- Anchors the rear leg of a survey drone inside the belly skin.
- Datum: x from the centreline, y aft, z up from the fuselage's seam.
- Bonded to the inside of the belly, which rises toward the tail: z about -74 at y = 508 and -63 at y = 624 on the centreline, curving up to the sides.
- Also bonded to the rear face of a frame at y = 508.
- Four M4 screws, 16 mm long under the head, come up through the belly at x = ±19, y = 550 and 594, from seats at z = -75 and -71. They go into threaded inserts 8 mm long whose mouths are 7 mm above the screws' seats. The screws are undone in service.
- A 7 mm antenna is held upright at x = 0, y = 572, with its shoulder at z = -58.
- Hard landing: 200 N up and 40 N sideways at a foot 247 mm below the inserts.
- Nothing may leak through the screw holes. 60 a year.

The sideways load governs: 40 N x 247 mm over screws 38 mm apart is 260 N, or 130 N of pull on each of two screws. The block has to spread that over the thin belly.

It is therefore a broad plate, 72 x 116 mm, with its underside shaped to the belly and a glue gap of 0.12 mm. The top is flat at z = -58, so the plate thins from about 16 mm at the frame to 5 mm at the rear on the centreline. Powder printing in PA12 makes this curved wedge without a tool, and metal inserts can be melted into it.

Round each insert stands a 12 mm post, which leaves 3.2 mm of wall. The 5.6 mm seats are blind, with room for the screw's tip and 2 mm of cap, so water stops there. Their width suits a common M4 melt-in insert, for which 5 mm would be about 0.6 mm too tight. If the data sheet of the insert that is bought gives another size, the seats follow it. Three pockets take out material between the posts and near the frame. The antenna's hole is 7.3 mm.

CAD program (CadQuery, mm):

```python
"""Fin block."""

import math
import cadquery as cq

BOND = 0.12  # glue line
SLIP = 0.3  # play in a printed bore
NOSE, NOSE_SEAM, TAIL_SEAM, TAIL_END = -655, -527, 646, 964
GIRTHS = [  # station, half width, depth below and height above the datum
    (NOSE, 0, 0, 0), (-640, 33, 28, 25), (-600, 60, 51, 46), (NOSE_SEAM, 84, 72, 66), (-430, 97, 87, 81),
    (-310, 104, 96, 91), (-170, 107, 100, 96), (-20, 107, 101, 96), (150, 103, 98, 92), (320, 95, 90, 84),
    (480, 85, 78, 74), (TAIL_SEAM, 70, 62, 62), (810, 50, 46, 46), (TAIL_END, 28, 28, 28)]
FULL_BELLY, FLANK_LEAN = 2.6, 0.04
SHELL = 1.3
FIN_Y = 572
FIN_BOLTS = (19, 22)
FIN_FLANGE = (56, 80)


def rod(d, x, y, z0, z1):
    return cq.Workplane("XY", origin=(x, y, z0)).circle(d / 2).extrude(z1 - z0)


def column(width, length, radius, z0, z1, y):
    return cq.Workplane("XY", origin=(0, y, z0)).rect(width, length).extrude(z1 - z0).edges("|Z").fillet(radius)


LINES = cq.Edge.makeSpline(
    [cq.Vector(*row[1:]) for row in GIRTHS], parameters=[math.sqrt(row[0] - NOSE) for row in GIRTHS])


def girth(y, inset=0.0):
    """Half width, depth and height at a station, so far inside the skin."""
    sizes = lambda s: LINES.positionAt(math.sqrt(s - NOSE), mode="parameter")
    slopes = (sizes(y + 0.05) - sizes(y - 0.05)) * 10
    return [v - inset * math.hypot(1, slope) for v, slope in zip(sizes(y).toTuple(), slopes.toTuple())]


def skin_point(y, angle, inset=0.0):
    """Angle 0 is the right flank, -90 the keel."""
    half, depth, _ = girth(y, inset)
    c, s = math.cos(math.radians(angle)), math.sin(math.radians(angle))
    reach = (abs(c) ** FULL_BELLY + abs(s) ** FULL_BELLY) ** (-1 / FULL_BELLY)
    z = depth * s * reach
    return cq.Vector((half - FLANK_LEAN * abs(z)) * c * reach, y, z)


def girth_wire(y, inset=0.0):
    arc = cq.Edge.makeSpline([skin_point(y, -9 * k, inset) for k in range(21)], parameters=list(range(21)))
    return cq.Wire.assembleEdges([arc, cq.Edge.makeLine(arc.endPoint(), arc.startPoint())])


def hull(y0, y1, inset=0.0):
    """The half of the fuselage below the datum, between two stations."""
    t0, t1 = math.sqrt(y0 - NOSE), math.sqrt(y1 - NOSE)
    count = max(3, round((t1 - t0) * 1.1))
    wires = [girth_wire(NOSE + (t0 + (t1 - t0) * k / count) ** 2, inset) for k in range(count + 1)]
    return cq.Workplane(obj=cq.Solid.makeLoft(wires))


FIN_SEATS = [
    (x, y, round(-girth(y)[1]) - 4)
    for x in (FIN_BOLTS[0], -FIN_BOLTS[0])
    for y in (FIN_Y - FIN_BOLTS[1], FIN_Y + FIN_BOLTS[1])]  # under the screws' heads
INSERT_IN = 7  # from a screw's seat outside the belly to its insert


def insert_hole(x, y, z):
    """Blind seat of an M4 insert whose mouth is at z, with room for the screw's tip."""
    return rod(5.6, x, y, z - 12, z + 8).union(rod(4.4, x, y, z + 7, z + 11))  # 5.6 suits a common melt-in insert


part = column(FIN_FLANGE[0] + 16, FIN_FLANGE[1] + 36, 6, -100, -58, FIN_Y - 6)
for x, y, z in FIN_SEATS:
    part = part.union(rod(12, x, y, -100, z + INSERT_IN + 13))

for d in (22, -22):
    part = part.cut(column(20, 26, 4, -101, -57, FIN_Y + d))
part = part.cut(column(56, 20, 4, -101, -57, FIN_Y - 49))

part = part.intersect(hull(FIN_Y - 70, FIN_Y + 65, SHELL + BOND))

for x, y, z in FIN_SEATS:
    part = part.cut(insert_hole(x, y, z + INSERT_IN))
part = part.cut(rod(7 + SLIP, 0, FIN_Y, -100, -50))

result = part
```
